On each side of a rope-hung facade cleaner, a brush arm swings on a shoulder screw with an 8 mm shoulder, 30 mm long, and an M6 thread of 8.4 mm. We need the part that anchors this screw in the frame's side tube, which is 20 mm square with a 1.2 mm wall and has a 12 mm hole through both walls; the shoulder must seat 1.5 mm outside the tube's outer face. The arm's load of 17 N, or some 75 N when a hoisting line snatches, acts in the middle of the shoulder, in wet outdoor use, and 40 pieces are needed a year.

A wall of 1.2 mm holds little more than one turn of an M6 thread, so the thread needs a body of its own. I turn it from 6061-T6 bar, which can be welded to the frame and anodised with it.

The body is 11.9 mm in diameter and 20 mm long, so it passes both 12 mm holes and ends flush with the tube's inner face. Both walls then hold it. A snatch of 75 N acts 36.5 mm from the inner face, and loads the outer wall with 75 × 36.5 / 20 = 137 N across the boss, instead of bending one thin wall.

A flange of 16 mm, 1.5 mm thick, stops the boss at the right depth, gives the weld an edge and forms the seat for the shoulder. The M6 thread runs right through, so that baths and rain drain from it. A 0.4 mm chamfer leads the far end into the second hole.

The part in FreeCAD (millimetres):

```python
"""Pivot boss. Welded through a low cross tube, for an arm's shoulder screw."""

import FreeCAD as App
import Part
from FreeCAD import Vector

TUBE = 20
BOSS_D = 12
BOSS_HEAD = 1.5

BOSS_R, BOSS_FLANGE, BOSS_THREAD = BOSS_D / 2 - 0.05, 16, 6

tip = Part.makeCone(BOSS_R - 0.4, BOSS_R, 0.4, Vector(0, 0, -TUBE))
shank = Part.makeCylinder(BOSS_R, TUBE - 0.4, Vector(0, 0, 0.4 - TUBE))
flange = Part.makeCylinder(BOSS_FLANGE / 2, BOSS_HEAD)
thread = Part.makeCylinder(BOSS_THREAD / 2, TUBE + BOSS_HEAD, Vector(0, 0, -TUBE))

boss = tip.multiFuse([shank, flange]).cut(thread).removeSplitter()

result = boss
Part.show(result)
```
